A robot's forearm frame is open on the side facing the load and needs a smooth cover there, one that fits the left and the right arm alike; that makes 60 a year. Measured down from the elbow axis along the forearm's centre line, a cuff ends at 125 mm with an outside about 51 mm to front and back and 49 inboard, and a wrist cover, which reaches 37 mm to front and back but only 21.5 mm inboard, begins at 429.5 mm; a gripping pad 180 mm across is centred at 495 mm, with its back 40 mm inboard; the frame's inboard face lies 22 mm from the centre line with M4 threads on its middle at 270 and 412 mm, and a matching outer cover meets this one at the centre plane. It may brush against boxes but carries no load.

The cover has to blend a wide cuff into a slim wrist and fit both arms. I print it in PA12 powder, 1.5 mm thick, and paint it.

It is a tapering half shell about 303 mm long, open at both ends, and narrows to a radius of 36.5 mm at the wrist. Front and back are symmetrical, so the same piece turned round serves the other arm, and there is one spare instead of two.

The skin stands well off the frame, so two 13 mm posts reach in to its face. The M4 heads sit deep in them, countersunk in 3 mm of nylon, where a passing box can't catch them. Standard 10 mm screws serve both posts, although the skin is further out at the upper one.

The seams are 0.4 mm at the cuff and along the outer cover. At the wrist 1.5 mm is left to front and back. Inboard this skin stands 15 mm further out than the wrist cover, so its end stays open there, behind the pad. The pad also hides the lower screw, so it goes on after this cover and comes off before it.

CAD program (CadQuery, mm):

```python
"""Forearm inner cover."""

import math
import cadquery as cq

FOREARM = 495
WALL = 1.5
SEAM = 0.4
FOREARM_ROWS = [(-428, -36.5, 36.5, -36.5, 36.5, 36, 36), (-190, -48, 48, -48, 47, 47, 47), (-120, -51.5, 51.5, -55.5, 49, 33, 48), (-70, -54, 54, -57.6, 50, 19, 48), (-25, -56, 56, -57.6, 50, 13, 48)]
FOREARM_HALF = 22
FOREARM_SEAM = -125

CLEAR = 4.5
FLAT_HEAD = 2.24
SCREW_D = 4
GRIP = 3
REACH = 40
SCREW_Z = (-270, -412)


def stations(rows):
    """Rows at even steps, on curves that pass through the given ones and don't overshoot them."""
    rates = [[(v - u) / (b[0] - a[0]) for u, v in zip(a, b)] for a, b in zip(rows, rows[1:])]
    slopes = [rates[0], *([2 * p * q / (p + q) if p * q > 0 else 0 for p, q in zip(a, b)] for a, b in zip(rates, rates[1:])), rates[-1]]
    count, out = max(round((rows[-1][0] - rows[0][0]) / 22), 9), []
    for i in range(count + 1):
        w = rows[0][0] + (rows[-1][0] - rows[0][0]) * i / count
        k = max(j for j in range(len(rates)) if rows[j][0] <= w)
        h = rows[k + 1][0] - rows[k][0]
        t = (w - rows[k][0]) / h
        out.append([(1 + 2 * t) * (1 - t) ** 2 * a + t * (1 - t) ** 2 * h * p + t * t * (3 - 2 * t) * b + t * t * (t - 1) * h * q
                    for a, b, p, q in zip(rows[k], rows[k + 1], slopes[k], slopes[k + 1])])
    return out


def section(w, u, v, radii, wall=0):
    """A rounded rectangle at height w, less the wall."""
    u0, u1, v0, v1 = u[0] + wall, u[1] - wall, v[0] + wall, v[1] - wall
    most, ends = min(u1 - u0, v1 - v0) / 2 - 0.3, []
    for k, (x, y) in enumerate(((u0, v0), (u1, v0), (u1, v1), (u0, v1))):
        r = min(radii[k] - wall, most)
        cx, cy = x + (r if x == u0 else -r), y + (r if y == v0 else -r)
        angles = [math.radians(180 + 90 * k + a) for a in (0, 45, 90)]
        ends.append([(cx + r * math.cos(a), cy + r * math.sin(a)) for a in angles])
    wire = cq.Workplane("XY", origin=(0, 0, w)).moveTo(*ends[0][0])
    for k in range(4):
        wire = wire.threePointArc(ends[k][1], ends[k][2])
        if k < 3:
            wire = wire.lineTo(*ends[k + 1][0])
    return wire.close().val()


def lofted(rows, wall=0, ends=(-1, -1)):
    """A smooth body through the rows; with a wall, the room inside it, whose ends lie so far in."""
    rows = stations(rows)
    if wall:
        rows[0][0], rows[-1][0] = rows[0][0] + ends[0], rows[-1][0] - ends[1]
    wires = [section(w, (u0, u1), (v0, v1), (r0, r0, r1, r1), wall) for w, u0, u1, v0, v1, r0, r1 in rows]
    return cq.Workplane(obj=cq.Solid.makeLoft(wires))


def passage(z):
    """A clearance hole, countersunk for a flat head that lies below the surface."""
    r = CLEAR / 2
    head = FLAT_HEAD * SCREW_D / 2
    return (
        cq.Workplane("XY", origin=(0, FOREARM_HALF + GRIP, z))
        .polyline([(0, -GRIP), (r, -GRIP), (r, r - head), (head, 0), (head, REACH), (0, REACH)])
        .close()
        .revolve(360, (0, 0), (0, 1))
    )


# a boss for each screw
bosses = (
    cq.Workplane("XZ", origin=(0, FOREARM_HALF, 0))
    .pushPoints([(0, z) for z in SCREW_Z])
    .circle(6.5)
    .extrude(-(REACH + GRIP))
)
room = lofted(FOREARM_ROWS, WALL, ends=(-1, 0)).cut(bosses)
shell = lofted(FOREARM_ROWS).cut(room)
for screw_z in SCREW_Z:
    shell = shell.cut(passage(screw_z))

x = (-600, 600)
y = (SEAM / 2, 70)
z = (-FOREARM, FOREARM_SEAM - SEAM)

block = cq.Workplane("XY", origin=(x[0], y[0], z[0])).box(
    x[1] - x[0], y[1] - y[0], z[1] - z[0], centered=False
)
cover = shell.intersect(block)

result = cover
```
